- Last gear of a steering servo. It turns the horn and carries the end stop and the angle magnet.
- Datum: z = 0 at the underside of the lower bearing, on the axis.
- Bearings: 4 x 10 x 4 mm at z = 0 to 4, and 6 x 13 x 3.5 mm at z = 14.8 to 18.3. A 6 x 0.8 mm O-ring sits at z = 18.5 to 19.5.
- Driving pinion: module 0.5, 10 teeth, shift +0.4, 10.75 mm away, z = 7.45 to 12.2.
- Above it, on the pinion's axis, is a 14.48 mm wheel. Below, at z = 4.2 to 5.4, is a 15.3 mm wheel.
- Room: 17.4 mm across, floor at z = 7.2.
- Horn: 25-tooth spline, 5.9 mm, tip at z = 24.9, M3 screw.
- Stop peg: 2 x 6 mm, 5.8 mm off the axis, lower end at z = 5.05.
- Magnet holder: 1.96 mm spigot, 3 mm long, bonded into the lower end.
- Load: 2.94 N·m, with 147 N sideways at z = 22.9.
- 3,000 a year.

The mating pinion and its distance give 33 teeth. A shift of -0.4 matches the pinion and brings the tips to 17.1 mm, 0.15 mm clear of the room on each side.

The mesh carries 2.94 / 0.00825 = 356 N, so shaft, wheel and spline are one piece of 16MnCr5: turned, hobbed at the wheel, rolled at the spline, case-hardened and ground. The spline isn't hobbed, since its gaps end 1.1 mm above the O-ring's groove, and even an 8 mm hob would run out 1.6 mm past them, into the sealing surface. The spline, with a 5.3 mm root round the M3 thread, sees about 112 MPa in shear.

The journals are 0.01 mm under the bearing bores. The shaft slides in, and no assembly force passes through the balls. Above the wheel the shaft is 6.6 mm across, which shoulders the upper bearing and passes the neighbouring wheel by 0.21 mm.

A recess 2.7 mm deep lightens the wheel's underside over about 308° and leaves solid metal round the peg. The peg's hole is 2.04 mm, for bonding, since a drive fit could crack the hardened rim. A 1.9 mm vent behind it lets the air out.

The model, in CadQuery:

```python
"""Output gear."""

import math
import cadquery as cq

LEAD_IN = 0.3


class Thread:
    def __init__(self, d, pitch, core, depth, drilled):
        self.d, self.pitch, self.core, self.depth, self.drilled = d, pitch, core, depth, drilled


HORN_THREAD = Thread(3, 0.5, 2.5, 5.5, 6.5)


class Gear:
    def __init__(self, module, teeth, shift, face, backlash=0):
        self.module, self.teeth, self.shift, self.face, self.backlash = module, teeth, shift, face, backlash


PRESSURE_ANGLE = 20
PINION_1 = Gear(0.3, 13, 0.55, 3)
WHEEL_3 = Gear(0.4, 35, -0.4, 2.4, 0.025)
PINION_3, WHEEL_4 = Gear(0.5, 10, 0.4, 7.15), Gear(0.5, 33, -0.4, 4.5, 0.025)
END_PLAY = 0.05
GEAR_ROOM = 0.25
TOOTH_CHAMFER = 0.1


def tip_d(gear):
    return gear.module * (gear.teeth + 2 + 2 * gear.shift)


def root_d(gear):
    return gear.module * (gear.teeth - 2.5 + 2 * gear.shift)


DECK = 23.5
BUSH_PROUD = 0.15
WASHER_T = 0.2
GEAR_1_Z = DECK + BUSH_PROUD + END_PLAY
GEAR_3_Z = GEAR_1_Z + PINION_1.face + WASHER_T + END_PLAY
GEARS_TOP = GEAR_3_Z + PINION_3.face
WHEEL_3_Z = GEARS_TOP - WHEEL_3.face
WHEEL_4_Z = WHEEL_3_Z - GEAR_ROOM - WHEEL_4.face
HIGH_CEILING = GEARS_TOP + END_PLAY + BUSH_PROUD
SPLINE_D, SPLINE_TIP, SPLINE_CHAMFER = 5.9, 44.4, 0.3
SPLINE_TEETH, SPLINE_ROOT, SPLINE_L = 25, 5.3, 4.3  # the gaps are 90 degree vees


class Bearing:
    def __init__(self, bore, outside, width, inner_ring, ball):
        self.bore, self.outside, self.width, self.inner_ring, self.ball = bore, outside, width, inner_ring, ball


UPPER_BEARING = Bearing(6, 13, 3.5, 8, 2)
LOWER_BEARING = Bearing(4, 10, 4, 5.8, 1.6)
UPPER_BEARING_Z, LOWER_BEARING_Z = HIGH_CEILING, DECK - LOWER_BEARING.width
JOURNAL_PLAY = 0.01  # g6: the shaft slides into the inner rings, so that no force of assembly passes through the balls
UPPER_JOURNAL, LOWER_JOURNAL = UPPER_BEARING.bore - JOURNAL_PLAY, LOWER_BEARING.bore - JOURNAL_PLAY
HUB_D, SHOULDER_D, SHOULDER_R, RELIEF_W, RELIEF_DEPTH, SHAFT_BORE_L = 5, 6.6, 0.5, 0.5, 0.1, 4
RECESS_R, RECESS_W, RECESS_DEPTH, RECESS_FILLET, RECESS_ANGLE = 4.6, 3, 2.7, 0.5, 270  # lightens the output wheel, but not at the peg
PEG_R = 5.8
PEG_SEAT = 3.6
PEG_HOLE, PEG_VENT = 2.04, 1.9  # the peg is bonded: a drive fit would crack the hardened rim
SPIGOT_D = 2


def level(z):
    return cq.Workplane("XY", origin=(0, 0, z))


def polar(r, degrees):
    return r * math.cos(math.radians(degrees)), r * math.sin(math.radians(degrees))


def arc_slot(plane, r, middle, angle, width):
    inner, outer = r - width / 2, r + width / 2
    start, end = middle - angle / 2, middle + angle / 2
    return (
        plane.moveTo(*polar(outer, start))
        .threePointArc(polar(outer, middle), polar(outer, end))
        .tangentArcPoint(polar(inner, end), relative=False)
        .threePointArc(polar(inner, middle), polar(inner, start))
        .tangentArcPoint(polar(outer, start), relative=False)
        .close()
    )


def turned(*points):
    """A solid of revolution about z, from (diameter, height) points."""
    return cq.Workplane("XZ").polyline([(d / 2, z) for d, z in points]).close().revolve(360, (0, 0, 0), (0, 1, 0))


def seat(d, depth, lead=LEAD_IN):
    """A flat-bottomed bore with a lead-in, sunk from z = 0."""
    return turned((0, 0), (d + 2 * lead, 0), (d, -lead), (d, -depth), (0, -depth))


def tapped(thread):
    """A blind tapped hole, sunk from z = 0, that ends in the point of a 140 degree drill."""
    point = thread.core / 2 * math.tan(math.radians(20))
    return turned((0, 0), (thread.d, 0), (thread.d, -thread.depth), (thread.core, -thread.depth), (thread.core, -thread.drilled), (0, -thread.drilled - point))


def half_tooth(gear, r):
    """Half the angle that an involute tooth covers at radius r, in degrees."""
    pressure, pitch_r = math.radians(PRESSURE_ANGLE), gear.module * gear.teeth / 2
    here = math.acos(min(1, pitch_r * math.cos(pressure) / r))
    thick = gear.module * (math.pi / 2 + 2 * gear.shift * math.tan(pressure)) - gear.backlash
    return math.degrees(thick / (2 * pitch_r) + math.tan(pressure) - pressure - math.tan(here) + here)


def teeth(plane, gear, outside=None):
    """The toothed outline, with a tooth on +x."""
    root, tip, step = root_d(gear) / 2, (outside or tip_d(gear)) / 2, 360 / gear.teeth
    base = max(root + 0.55 * gear.module, gear.module * gear.teeth / 2 * math.cos(math.radians(PRESSURE_ANGLE)))

    def flank(k, r, side):
        return polar(r, k * step + side * half_tooth(gear, r))

    outline = plane.moveTo(*flank(0, base, -1))
    for k in range(gear.teeth):
        outline = (
            outline.threePointArc(flank(k, (base + tip) / 2, -1), flank(k, tip, -1))
            .lineTo(*flank(k, tip, 1))
            .threePointArc(flank(k, (base + tip) / 2, 1), flank(k, base, 1))
            .threePointArc(polar(root, (k + 0.5) * step), flank(k + 1, base, -1))
        )
    return outline.close()


def output_profile():
    """(diameter, height) of the output gear's blank, from its lower end to the spline's tip."""
    low, high, wheel = LOWER_JOURNAL, UPPER_JOURNAL, tip_d(WHEEL_4)
    hub, shoulder, face = DECK + END_PLAY, UPPER_BEARING_Z - END_PLAY, WHEEL_4_Z + WHEEL_4.face
    spline, c = SPLINE_TIP - SPLINE_L, 2 * TOOTH_CHAMFER
    points = [(low - 2 * LEAD_IN, LOWER_BEARING_Z), (low, LOWER_BEARING_Z + LEAD_IN), (low, hub), (HUB_D, hub), (HUB_D, WHEEL_4_Z),
              (wheel - 2 * c, WHEEL_4_Z), (wheel, WHEEL_4_Z + c), (wheel, face - c), (wheel - 2 * c, face),
              (SHOULDER_D, face), (SHOULDER_D, shoulder), (high, shoulder), (high, spline - 2 * c), (SPLINE_D, spline - c),
              (SPLINE_D, SPLINE_TIP - SPLINE_CHAMFER), (SPLINE_D - 2 * SPLINE_CHAMFER, SPLINE_TIP)]
    return [(d, z - LOWER_BEARING_Z) for d, z in points]


OUTPUT_L = SPLINE_TIP - LOWER_BEARING_Z
OUTPUT_WHEEL_Z = WHEEL_4_Z - LOWER_BEARING_Z
RELIEFS = [(LOWER_JOURNAL, LOWER_BEARING.width + END_PLAY - RELIEF_W), (UPPER_JOURNAL, UPPER_BEARING_Z - END_PLAY - LOWER_BEARING_Z)]

wheel_face = OUTPUT_WHEEL_Z + WHEEL_4.face
shoulder_edge = cq.selectors.BoxSelector(
    (-SHOULDER_D, -SHOULDER_D, wheel_face - 0.1), (SHOULDER_D, SHOULDER_D, wheel_face + 0.1), boundingbox=True
)
gear = turned((0, 0), *output_profile(), (0, OUTPUT_L)).edges(shoulder_edge).fillet(SHOULDER_R)

tooth_gaps = teeth(level(OUTPUT_WHEEL_Z).circle(tip_d(WHEEL_4)), WHEEL_4, tip_d(WHEEL_4) + 0.04).extrude(WHEEL_4.face)
gear = gear.cut(tooth_gaps)

vee = (SPLINE_D - SPLINE_ROOT) / 2 + 0.05
spline_gap = cq.Workplane("XY").polyline([(0, 0), (vee, -vee), (vee, vee)]).close().extrude(-SPLINE_L).val()
gear = gear.cut(
    level(OUTPUT_L).polarArray(SPLINE_ROOT / 2, 0, 360, SPLINE_TEETH).eachpoint(lambda place: spline_gap.moved(place), True)
)

recess = (
    arc_slot(level(OUTPUT_WHEEL_Z), RECESS_R, 180, RECESS_ANGLE, RECESS_W)
    .extrude(RECESS_DEPTH)
    .faces(">Z")
    .edges()
    .fillet(RECESS_FILLET)
)
gear = gear.cut(recess)

for d, z in RELIEFS:
    gear = gear.cut(level(z).circle(d / 2 + RELIEF_DEPTH).circle(d / 2 - RELIEF_DEPTH).extrude(RELIEF_W))

gear = gear.cut(tapped(HORN_THREAD).translate((0, 0, OUTPUT_L)))
gear = gear.cut(seat(SPIGOT_D, SHAFT_BORE_L, LEAD_IN / 2).rotate((0, 0, 0), (1, 0, 0), 180))

wheel_underside = cq.Workplane(cq.Plane((0, 0, OUTPUT_WHEEL_Z), (1, 0, 0), (0, 0, -1)))
gear = (
    gear.copyWorkplane(wheel_underside)
    .pushPoints([(PEG_R, 0)])
    .cboreHole(PEG_VENT, PEG_HOLE, PEG_SEAT, WHEEL_4.face)
)

result = gear
```
